Eight of these a cart, 800 a year, hold the wheel bearings of a rail cart in an inside corner of its frame. From the axle, two pads lie square to each other, above and toward the cart's middle, each with a tongue 40 mm wide and 10 mm high whose top is 104 mm away, and an M20 thread 124 mm along from the axle; shims of 0 to 4 mm go on each tongue to set the axle. From the wheel's middle, its flank is at 50 mm, a 110 x 130 x 12 seal at 58 to 70, a 160 mm bearing at 73 to 113, and a 200 mm cap with six M10 screws on a 180 mm circle at 125, whose 159.9 mm spigot reaches 11.6 mm into the housing to hold the bearing's outer ring, the tongues being centred at 90; loads are up to 56 kN up, 7 kN along the track and 8 kN outward on the cap, and nothing may lie more than 150 mm below the axle.

A round housing with two square faces and two ears is a casting's shape. I choose ductile iron, because the ears are pulled by bolts when braking acts away from the pad. The sand casting is symmetric about its diagonal, so one pattern serves left and right.

The weight presses the upper face against its pad, so the bolts don't carry it. Each face has a groove 40.3 mm wide and 8 mm deep, which fixes the seat across the track. The 24 mm bolt holes leave the M20 bolts room for the shims. The ears are 34 mm thick and end 145 mm from the axle.

The wall round the 160.03 mm bore is about 20 mm at its thinnest, between the screw holes. The bore is 70 mm housing width less a 16 mm shoulder, which stays 2 mm clear of the bearing, so the cap alone takes end thrust. The seal sits in that shoulder behind a 3 mm lip. The housing starts 5 mm from the wheel.

CAD program (CadQuery, mm):

```python
"""Bearing seat: the axle lies on z, and z = 0 is the face toward the wheel, 55 mm from the wheel's middle; the grooved faces look along +x and +y."""

import math
import cadquery as cq

HOUSING_PLAY = 0.03  # G7 bearing bores
SEAL_MOUTH, SEAL_MOUTH_ANGLE = 0.8, 30  # DIN 3760: lead-in of each seal's bore
DRAFT = 1.5
CAST_STOCK = 4
TAP_DRILL = {4: 3.3, 5: 4.2, 6: 5, 8: 6.8, 10: 8.5, 12: 10.2, 16: 14, 20: 17.5, 24: 21}
EDGE_BREAK = 0.3  # on the outer edges of the two end faces, before paint
WHEEL_BEARING_OUTSIDE = 160  # 22218
WHEEL_BORE = WHEEL_BEARING_OUTSIDE + HOUSING_PLAY
WHEEL_SEAL_BORE, WHEEL_SEAL_OUTSIDE = 110, 130  # its lip faces the wheel, so that spent grease can leave
SEAT_D = 204
SEAT_W = 70
SEAT_FACE, SEAT_EAR, SEAT_EAR_T, SEAT_BOLT, SEAT_CORNER = 110, 145, 34, 124, 35
SEAT_RELIEF_R, SEAT_RELIEF_AT = 12, 104  # milled face under each bolt head
SEAT_LIP, SEAT_SHOULDER = 3, 16
GROOVE_DEPTH, GROOVE_PLAY, SEAT_HOLE = 8, 0.3, 24  # the holes leave the M20 bolts room for the shims
PAD_HEIGHT = 28
TONGUE_W = 40
CAP_PCD = 180
CAP_SCREWS = 6
CAP_THREAD = 18
LIP_GAP = 4


def bearing_seat_casting():
    """Symmetric about its diagonal, so that one casting serves both hands; the cap's side is up."""
    face, under = SEAT_FACE + CAST_STOCK + 1, SEAT_FACE - SEAT_EAR_T - CAST_STOCK - 1
    r, fillet = SEAT_D / 2, 8
    # centre of the fillet between the round body and an ear, and where it meets the body
    cx, cy = -math.sqrt((r + fillet) ** 2 - (under - fillet) ** 2), under - fillet
    tx, ty = cx * r / (r + fillet), cy * r / (r + fillet)
    return (
        cq.Workplane("XY")
        .moveTo(face, -SEAT_EAR)
        .lineTo(face, face - SEAT_CORNER)
        .lineTo(face - SEAT_CORNER, face)
        .lineTo(-SEAT_EAR, face)
        .lineTo(-SEAT_EAR, under)
        .lineTo(cx, under)
        .tangentArcPoint((tx, ty), relative=False)
        .threePointArc((-r / math.sqrt(2), -r / math.sqrt(2)), (ty, tx))
        .tangentArcPoint((under, cx), relative=False)
        .lineTo(under, -SEAT_EAR)
        .close()
        .extrude(SEAT_W + 2 * CAST_STOCK, taper=DRAFT)
        .mirror("XY")
        .translate((0, 0, SEAT_W + CAST_STOCK))
    )


# groove, bolt hole and bolt head relief of the face toward +y
groove = (
    cq.Workplane("XY")
    .box(3 * SEAT_EAR, PAD_HEIGHT, TONGUE_W + GROOVE_PLAY, centered=(True, False, True))
    .translate((0, SEAT_FACE - GROOVE_DEPTH, SEAT_W / 2))
)
bolt_hole = (
    cq.Workplane("XZ", origin=(-SEAT_BOLT, SEAT_FACE, SEAT_W / 2))
    .circle(SEAT_HOLE / 2)
    .extrude(2 * SEAT_EAR_T)
)
relief = (
    cq.Workplane("XY", origin=(-SEAT_EAR, SEAT_FACE - SEAT_EAR_T - SEAT_RELIEF_R, SEAT_W / 2))
    .slot2D(2 * (SEAT_EAR - SEAT_RELIEF_AT) + 2 * SEAT_RELIEF_R, 2 * SEAT_RELIEF_R)
    .extrude(SEAT_W, both=True)
)

seat = bearing_seat_casting().intersect(
    cq.Workplane("XY")
    .box(2 * SEAT_EAR, 2 * SEAT_EAR, SEAT_W, centered=False)
    .translate((SEAT_FACE - 2 * SEAT_EAR, SEAT_FACE - 2 * SEAT_EAR, 0))
)
for tool in (groove, bolt_hole, relief):
    seat = seat.cut(tool).cut(tool.mirror((1, -1, 0)))
seat = seat.faces("<Z or >Z").edges().chamfer(EDGE_BREAK)

# bearing bore, seal bore and lip opening, as (diameter, z)
seal_lead = SEAL_MOUTH / math.tan(math.radians(SEAL_MOUTH_ANGLE))
bore_section = [
    (0, SEAT_W + 1),
    (WHEEL_BORE + 4, SEAT_W + 1),
    (WHEEL_BORE, SEAT_W - 1),
    (WHEEL_BORE, SEAT_SHOULDER),
    (WHEEL_SEAL_OUTSIDE + 2 * SEAL_MOUTH, SEAT_SHOULDER),
    (WHEEL_SEAL_OUTSIDE, SEAT_SHOULDER - seal_lead),
    (WHEEL_SEAL_OUTSIDE, SEAT_LIP),
    (WHEEL_SEAL_BORE + LIP_GAP, SEAT_LIP),
    (WHEEL_SEAL_BORE + LIP_GAP, 0),
    (0, 0),
]
bore = (
    cq.Workplane("XZ")
    .polyline([(d / 2, z) for d, z in bore_section])
    .close()
    .revolve(360, (0, 0, 0), (0, 1, 0))
)

result = (
    seat.cut(bore)
    .faces(">Z")
    .workplane(origin=(0, 0, SEAT_W))
    .polarArray(CAP_PCD / 2, 0, 360, CAP_SCREWS)
    .cboreHole(TAP_DRILL[10], 10, CAP_THREAD)
)
```
